Two M3 x 20 set screws limit the swing of a lever on top of a small actuator; this bracket carries them. Origin on the shaft's axis at the housing's top face, y toward the back, z up.

The screws lie along y at x ±12.6 and are locked by M3 nuts from behind. They meet the lever's arms at y 2.5, and the arms occupy z 2 to 8. With the ends trimmed by 5 degrees an arm's corner reaches y 3.7. Clamp screws on the lever sweep a radius of 10.3.

The housing has M3 threads at (±8.1, 11.6), 5.5 deep, and its back face is at y 14. A recess 0.3 deep runs along its top from y 1.9 to 8. Each stop brings 1.0 mJ and then a steady 5 N toward +y, for the life of the machine, and the set angle must not creep. 1,500 a year.

The force always pushes backward, so I do not want to rely on screw friction. The housing's recess has an edge facing the right way at y 8. Two lugs reach 0.2 down into it and bear on that edge; the two M3 screws then only hold the bracket down.

The lugs also carry the stop screws. They run forward to y 5.2, 1.5 clear of the trimmed arm, and give 8.8 mm of thread to the back face, where the nuts bear. The threads are 3.3 up, which puts the tips on the arms just above their lower edge. The lugs blend into the bridge with a 0.5 radius.

Between them the bridge is hollowed to radius 11.2 for the passing clamp screws. Open counterbores at 3.4 high take small-headed M3 x 8 screws, which leaves 4.6 mm in the housing.

It is milled from 6061-T6 flat bar in three set-ups and anodised.

The model, in build123d:

```python
"""Holder. About the shaft's axis; the face that lies on the body is at z = 0."""

from build123d import *

M3 = (3, 0.5)
BODY_W = 19.5
FRONT_Y = -5.5
BACK_Y = FRONT_Y + BODY_W
RECESS_Y1 = 8
HOLDER_SCREW_X, HOLDER_SCREW_Y = 8.1, 11.6
HOLDER_L, HOLDER_H, RELIEF_R, HOLDER_CHAMFER = 32, 6.5, 11.2, 0.15
LUG_X0, LUG_X1, LUG_Y, LUG_ROOT_R = 10, 15.1, 5.2, 0.5
LUG_DROP = 0.2  # the lugs hook behind the edge of the body's milled recess
NOTCH_W, NOTCH_FLOOR, HOLDER_CLEAR_D = 4.6, 3.4, 3.2
STOP_X = 12.6
STOP_H = 3.3
SIDES = (1, -1)


def mouth_d(thread):
    """Diameter of the chamfer at a tapped hole."""
    return thread[0] + thread[1] / 2


with BuildPart() as holder:
    # bridge, with a relief for the clamp screws' heads
    with BuildSketch():
        with Locations((0, BACK_Y)):
            Rectangle(HOLDER_L, BACK_Y - RECESS_Y1, align=(Align.CENTER, Align.MAX))
        Circle(RELIEF_R, mode=Mode.SUBTRACT)
        with Locations([(s * HOLDER_SCREW_X, HOLDER_SCREW_Y) for s in SIDES]):
            Circle(HOLDER_CLEAR_D / 2, mode=Mode.SUBTRACT)
    extrude(amount=HOLDER_H)
    # lugs, blended into the bridge
    with BuildSketch(Plane.XY.offset(-LUG_DROP)):
        with Locations([(s * (LUG_X0 + LUG_X1) / 2, RECESS_Y1) for s in SIDES]):
            Rectangle(LUG_X1 - LUG_X0, RECESS_Y1 - LUG_Y, align=(Align.CENTER, Align.MAX))
            Rectangle(LUG_X1 - LUG_X0 + 2 * LUG_ROOT_R, LUG_ROOT_R, align=(Align.CENTER, Align.MAX))
        with Locations([(s * x, RECESS_Y1 - LUG_ROOT_R) for s in SIDES for x in (LUG_X0 - LUG_ROOT_R, LUG_X1 + LUG_ROOT_R)]):
            Circle(LUG_ROOT_R, mode=Mode.SUBTRACT)
    extrude(amount=HOLDER_H + LUG_DROP)
    # open counterbores for the holder screws
    with BuildSketch(Plane.XY.offset(NOTCH_FLOOR)):
        with Locations([(s * HOLDER_SCREW_X, HOLDER_SCREW_Y) for s in SIDES]):
            Circle(NOTCH_W / 2)
            Rectangle(NOTCH_W, NOTCH_W, align=(Align.CENTER, Align.MIN))
    extrude(amount=HOLDER_H, mode=Mode.SUBTRACT)
    chamfer(holder.faces().sort_by(Axis.Z)[-1].edges(), HOLDER_CHAMFER)
    # threads for the stop screws
    with Locations([Location((s * STOP_X, LUG_Y, STOP_H), (90, 0, 0)) for s in SIDES]):
        CounterSinkHole(M3[0] / 2, mouth_d(M3) / 2, counter_sink_angle=90)

result = holder.part
```
